Upper half of a quadcopter's left arms; a matching plate 12 mm below shares the load equally. Left is as seen by someone facing the nose. From the rotor centre, x runs left and y rearward.

Motors, 28 mm across, stand on top at (106, ±106), each lifting 5 N. They use M3 on 16 × 19 mm or M2 on 12 × 16 mm. The 19 and 12 mm spacings run along x in front and along y behind.

Posts 3.8 mm thick with M2 threads stand underneath: three round each motor at 16.5 mm radius, evenly spaced, one pointing diagonally outward; also (61.5, ±48), (65, ±76.4) and (58.5, 0). A root block has M2 threads at (24.5, −37) and (24.5, −17) and must bear on the body wall, whose outer face is x 22.25. The wall is 1.5 mm thick, with round-ended slots of 9.1 × 1.55 mm at y −35.5 and −18.5; their height is kept 0.05 mm over the measured thickness of the sheet.

Speed controllers and leads are tied on below. We need 2,000 a year.

I join the two motors and the root with a C-shaped strip 20 mm wide, routed from 1.5 mm phenolic laminate to suit the wall slots.

Arrow-shaped openings lighten it. The worst section is on the spine, 13.5 mm behind the rotor centre, where 10 mm of width remains: 2.5 × 92.5 / (10 × 1.5² / 6) = 62 MPa, plus some torsion. The sheet breaks above about 100 MPa. The 12 mm radii only round the elbows' convex corners, toward the body, and spread no stress. The re-entrant corners hold the ears of the posts at (61.5, ±48), with 1 mm fillets. Beside the rear one an arrow leaves only 10.3 mm of width, 71.7 mm from the motor along the arm: 2.5 × 71.7 / (10.3 × 1.5² / 6) = 46 MPa before the notch adds to it, against 62 MPa on the spine.

The pads are 33 mm across. Their post screws sit on the rim in small ears, so the heads leave 29 mm for the motor. The cost is only 0.9 mm of laminate outside those holes.

The motor holes 16 mm apart are 3.2 mm wide for either motor, which leaves a 3.8 mm M2 head only 0.3 mm to bear on. Both patterns put these holes at the same points, so they can't be smaller. I therefore pack four M2 washers, 5 mm across and 0.3 mm thick, with each plate: two per M2 motor, under those heads, where they bear on 0.9 mm all round. M3 motors do without them.

Two 7 mm tabs enter the wall and end 0.2 mm short of its inner face. Between them the edge stands 0.2 mm off the wall, so the block bears and not the plate. Paired 12 × 3 mm slots take the ties, and a 6.5 mm hole near the root passes leads.

CAD program (CadQuery, mm):

```python
"""Left upper arm plate.

The program's x runs opposite to the brief's: the outline is drawn at positive x as the right plate, then mirrored, so this plate lies at negative x.
z = 0 is its underside.
"""

import math
import cadquery as cq

SHEET = 1.5
M2_CLEAR = 2.2
M3_CLEAR = 3.2
LEAD_IN = 0.3
CORNER = 1.0  # inside corners of routed plates
STRAP_SLOT = (12, 3)
INSIDE = 41.5
OUTSIDE = INSIDE + 2 * SHEET
TAB = 8
SET_BACK = 0.2  # tabs and arm plates end short of the faces that are clamped
MOTOR_XY = 106
MOTOR_REACH = math.hypot(MOTOR_XY, MOTOR_XY)
ARM_WIDE, SPINE_X, ELBOW_R = 20, 52, 12
PAD_D = 33
PAD_BLEND = 10
EAR_R = 2
SHAFT_HOLE = 6.5
MOTOR_ALONG = ((19, M3_CLEAR), (12, M2_CLEAR))  # spacing and hole: the 16 x 19 M3 base of 22xx motors, and the 12 x 16 M2 base of 18xx motors
MOTOR_ACROSS = (16, M3_CLEAR)  # shared by both bases; M2 screws take 5 mm washers here
PAD_POSTS_R = PAD_D / 2  # their screw heads leave 29 mm for a motor of 28
ARM_POST = (100, 8)  # reach, and offset from the arm's centre line
ELBOW_POST = (61.5, 48)
SPINE_POST = (58.5, 0)
ARROW = ((0, 0), (-6, 5), (-13.5, 5), (-9, 0), (-13.5, -5), (-6, -5))
TIE_BEHIND, TIE_APART = 21.5, 7  # the pair of tie slots that follows each arrow
FRONT_ARROWS, REAR_ARROWS, SPINE_ARROWS = (100.5, 136.5), (72.5, 108.5), (-36.5, 7.5)  # their tips
ROOT_FRONT_Y, ROOT_REAR_Y = -29.5, 1  # where the root tab meets the spine
ROOT_FRONT_R, ROOT_REAR_R = 2.5, 6
LEAD_HOLE, LEAD_HOLE_AT = 6.5, (35, -21.5)
BLOCK_Y, BLOCK_LONG, BLOCK_THICK = -27, 25, 4.5
BLOCK_SCREWS_APART = 20
BLOCK_X = (OUTSIDE + BLOCK_THICK) / 2
ROOT_SCREWS = [(BLOCK_X, BLOCK_Y + k * BLOCK_SCREWS_APART / 2) for k in (-1, 1)]
ARM_TAB = TAB - CORNER  # each arm plate has one at both ends of the block: the four set the rotor axes and take the pitching moment


def on_arm(reach, offset, end):
    """A point of the right arm plate; end is -1 for the front arm and 1 for the rear, offset counts away from the middle of the C."""
    return (reach - offset) / math.sqrt(2), end * (reach + offset) / math.sqrt(2)


def pad_posts(end):
    return [(MOTOR_XY + PAD_POSTS_R * math.cos(math.radians(a)), end * (MOTOR_XY + PAD_POSTS_R * math.sin(math.radians(a)))) for a in (45, 165, 285)]


EARS = [p for end in (-1, 1) for p in (*pad_posts(end), (ELBOW_POST[0], end * ELBOW_POST[1]))]
POSTS = [*EARS, on_arm(*ARM_POST, -1), on_arm(*ARM_POST, 1), SPINE_POST]


def rounded(corners):
    """A polygon of (x, y, radius) corners, facing up."""
    if sum(a[0] * b[1] - b[0] * a[1] for a, b in zip(corners, (*corners[1:], corners[0]))) < 0:
        corners = corners[::-1]
    shape = cq.Sketch().face(cq.Wire.makePolygon([cq.Vector(x, y, 0) for x, y, _ in corners], close=True))
    for x, y, radius in corners:
        if radius:
            shape = shape.vertices(cq.selectors.NearestToPointSelector((x, y, 0))).fillet(radius).reset()
    return shape


def arm_outline():
    half = ARM_WIDE / 2
    inner, outer, slant = SPINE_X - half, SPINE_X + half, half * math.sqrt(2)
    wall, block_front, block_rear = OUTSIDE / 2, BLOCK_Y - BLOCK_LONG / 2, BLOCK_Y + BLOCK_LONG / 2
    tip = INSIDE / 2 + SET_BACK
    front_tab, rear_tab = ([(wall + SET_BACK, edge + way * ARM_TAB, CORNER), (tip, edge + way * ARM_TAB, 0), (tip, edge + way * LEAD_IN, 0), (tip + LEAD_IN, edge, 0)]
                           for edge, way in ((block_front, 1), (block_rear, -1)))
    strip = rounded([
        *front_tab, (wall + BLOCK_THICK, block_front, 0), (inner, ROOT_FRONT_Y, ROOT_FRONT_R), (inner, -inner - slant, ELBOW_R),
        (*on_arm(MOTOR_REACH, half, -1), 0), (*on_arm(MOTOR_REACH, -half, -1), 0), (outer, slant - outer, 0),
        (outer, outer - slant, 0), (*on_arm(MOTOR_REACH, -half, 1), 0), (*on_arm(MOTOR_REACH, half, 1), 0),
        (inner, inner + slant, ELBOW_R), (inner, ROOT_REAR_Y, ROOT_REAR_R), (wall + BLOCK_THICK, block_rear, CORNER), *rear_tab[::-1]])
    pads = [(MOTOR_XY, -MOTOR_XY), (MOTOR_XY, MOTOR_XY)]

    def on_circles(centres, radius):
        """The corners where circles meet the rest of the outline."""
        return lambda v: any(abs(math.dist((v.X, v.Y), c) - radius) < 1e-4 and abs(v.Y - c[1]) > 1e-4 for c in centres)

    return (
        strip
        .push(pads).circle(PAD_D / 2).reset().clean()
        .vertices().filter(on_circles(pads, PAD_D / 2)).fillet(PAD_BLEND).reset()
        .push(EARS).circle(EAR_R).reset().clean()
        .vertices().filter(on_circles(EARS, EAR_R)).fillet(CORNER).reset()
    )


side = -1

# All arrows point along the strip toward the nose.
places = [cq.Location((*on_arm(reach, 0, -1), 0), (0, 0, 1), -45) for reach in FRONT_ARROWS]
places += [cq.Location((SPINE_X, y, 0), (0, 0, 1), -90) for y in SPINE_ARROWS]
places += [cq.Location((*on_arm(reach, 0, 1), 0), (0, 0, 1), -135) for reach in REAR_ARROWS]
ties = [place * cq.Location((-TIE_BEHIND, k * TIE_APART / 2, 0)) for place in places for k in (1, -1)]

arrow = rounded([(x, y, CORNER) for x, y in ARROW])
arrows = cq.Workplane("XY").placeSketch(*[arrow.moved(place) for place in places]).extrude(SHEET)

plate = (
    cq.Workplane("XY")
    .placeSketch(arm_outline())
    .extrude(SHEET)
    .cut(arrows)
    .pushPoints(ties)
    .slot2D(*STRAP_SLOT)
    .cutBlind(SHEET)
    .pushPoints([*POSTS, *ROOT_SCREWS])
    .circle(M2_CLEAR / 2)
    .cutBlind(SHEET)
)
if side < 0:
    plate = plate.mirror("YZ")

plate = plate.pushPoints([(side * LEAD_HOLE_AT[0], LEAD_HOLE_AT[1])]).circle(LEAD_HOLE / 2).cutBlind(SHEET)

motor_holes = cq.Workplane("XY").circle(SHAFT_HOLE / 2)
for apart, hole in MOTOR_ALONG:
    motor_holes = motor_holes.pushPoints([(-apart / 2, 0), (apart / 2, 0)]).circle(hole / 2)
motor_holes = (
    motor_holes
    .pushPoints([(0, -MOTOR_ACROSS[0] / 2), (0, MOTOR_ACROSS[0] / 2)])
    .circle(MOTOR_ACROSS[1] / 2)
    .extrude(SHEET)
)
for end in (-1, 1):
    plate = plate.cut(
        motor_holes
        .rotate((0, 0, 0), (0, 0, 1), 0 if side == end else 90)
        .translate((side * MOTOR_XY, end * MOTOR_XY, 0))
    )

result = plate
```
